- The fixed core of a small outrunner motor that steadies a camera: it carries the bearings and the stator.
- Datum: its mounting face, z = 0.
- It sits in a 27.6 mm register on a floor with countersunk M3 screws, which enter 4 mm. Hole pairs: 19 mm apart at 45° and 16 mm apart at 135°.
- Two ball bearings, 3 × 8 × 4 mm, at z = 0 to 4 and 11 to 15. They must line up.
- Stator: bore 10.04 mm, from z = 7 to 15, glued on. Its coils hang down to z = 5.5.
- The spinning ring's lower edge is at z = 5.
- Three 1.1 mm leads leave at 0° in a sleeve 5.9 mm wide.
- Worst bearing loads: 103 N upper, 83 N lower, in opposite directions.
- The coils give off about 2.3 W. 6,000 a year.

Alignment of the two bearings decides the process. The piece is turned from 6061 bar, with both bearing seats and the stator seat cut in one chucking, the lower bearing seat by back-boring through the tube. The seats are 7.99 mm for a light press, and a 7 mm bore between them leaves a shoulder for each outer ring.

The tube is 10 mm outside, so the wall at the upper bearing is 1 mm; the lower one sits in the flange and the step above it, with 1.75 mm or more. Strength is no concern: 103 N × 6 mm at the stator's lower end gives about 8 MPa. Below the stator the tube steps to 11.5 mm, which sets its height at z = 7.

The flange is 27.5 mm across and 3.5 mm thick. That gives seven turns of M3 and stays 1.5 mm under the spinning ring. The screws end 0.5 mm above it, 1.5 mm short of the coils. A 6 mm slot, open at the rim, takes the lead sleeve. Three 5.5 mm holes lighten the flange, and the aluminium carries the coils' heat to the floor.

CAD program (FreeCAD, mm):

```python
"""Motor base. Flange and bearing tube; the leads leave along +x."""

import math
import FreeCAD as App
import Part
from FreeCAD import Vector

EDGE = 0.3
MOTOR_D = 27.5
MOUNT_PAIRS = ((19, 45), (16, 135))  # 2208 base pattern: spacing and angle of each M3 pair
BASE_T, BASE_VENT_D, BASE_VENT_AT, LEAD_SLOT_W, LEAD_SLOT_AT = 3.5, 5.5, 9.8, 6, 8.9
TUBE_D, SHOULDER_D, TUBE_BORE, SEAT_PRESS = 10, 11.5, 7, 0.01  # seats N7
BEARING_D = 8
BEARING_W = 4
STACK_L = 8
STACK_AT = 7
STACK_TOP = STACK_AT + STACK_L
M3 = (3, 0.5, 3.4, 6.3)


def polar(r, angle):
    return r * math.cos(math.radians(angle)), r * math.sin(math.radians(angle))


MOUNT_HOLES = [polar(span / 2, a + half) for span, a in MOUNT_PAIRS for half in (0, 180)]
BASE_VENTS = [polar(BASE_VENT_AT, a) for a in (90, 180, 270)]

seat, bore = (BEARING_D - SEAT_PRESS) / 2, TUBE_BORE / 2
section = [
    (seat + EDGE, 0), (MOTOR_D / 2 - EDGE, 0), (MOTOR_D / 2, EDGE), (MOTOR_D / 2, BASE_T),
    (SHOULDER_D / 2, BASE_T), (SHOULDER_D / 2, STACK_AT), (TUBE_D / 2, STACK_AT),
    (TUBE_D / 2, STACK_TOP - EDGE), (TUBE_D / 2 - EDGE, STACK_TOP),
    (seat + EDGE, STACK_TOP), (seat, STACK_TOP - EDGE), (seat, STACK_TOP - BEARING_W),
    (bore, STACK_TOP - BEARING_W), (bore, BEARING_W), (seat, BEARING_W), (seat, EDGE),
]
profile = Part.makePolygon([Vector(x, 0, z) for x, z in section + section[:1]])
base = Part.Face(profile).revolve(Vector(0, 0, 0), Vector(0, 0, 1), 360)

holes = [Part.makeCylinder(M3[0] / 2, BASE_T + 2, Vector(x, y, -1)) for x, y in MOUNT_HOLES]
vents = [Part.makeCylinder(BASE_VENT_D / 2, BASE_T + 2, Vector(x, y, -1)) for x, y in BASE_VENTS]

# lead slot: round at the inner end, open through the rim
r = LEAD_SLOT_W / 2
slot_end = LEAD_SLOT_AT + LEAD_SLOT_W
sides = Part.makePolygon([
    Vector(LEAD_SLOT_AT, r, 0), Vector(slot_end, r, 0),
    Vector(slot_end, -r, 0), Vector(LEAD_SLOT_AT, -r, 0),
])
arc = Part.Arc(Vector(LEAD_SLOT_AT, -r, 0), Vector(LEAD_SLOT_AT - r, 0, 0), Vector(LEAD_SLOT_AT, r, 0))
slot = Part.Face(Part.Wire(sides.Edges + [arc.toShape()])).extrude(Vector(0, 0, BASE_T))

for tool in holes + vents + [slot]:
    base = base.cut(tool)

result = base.removeSplitter()
Part.show(result)
```
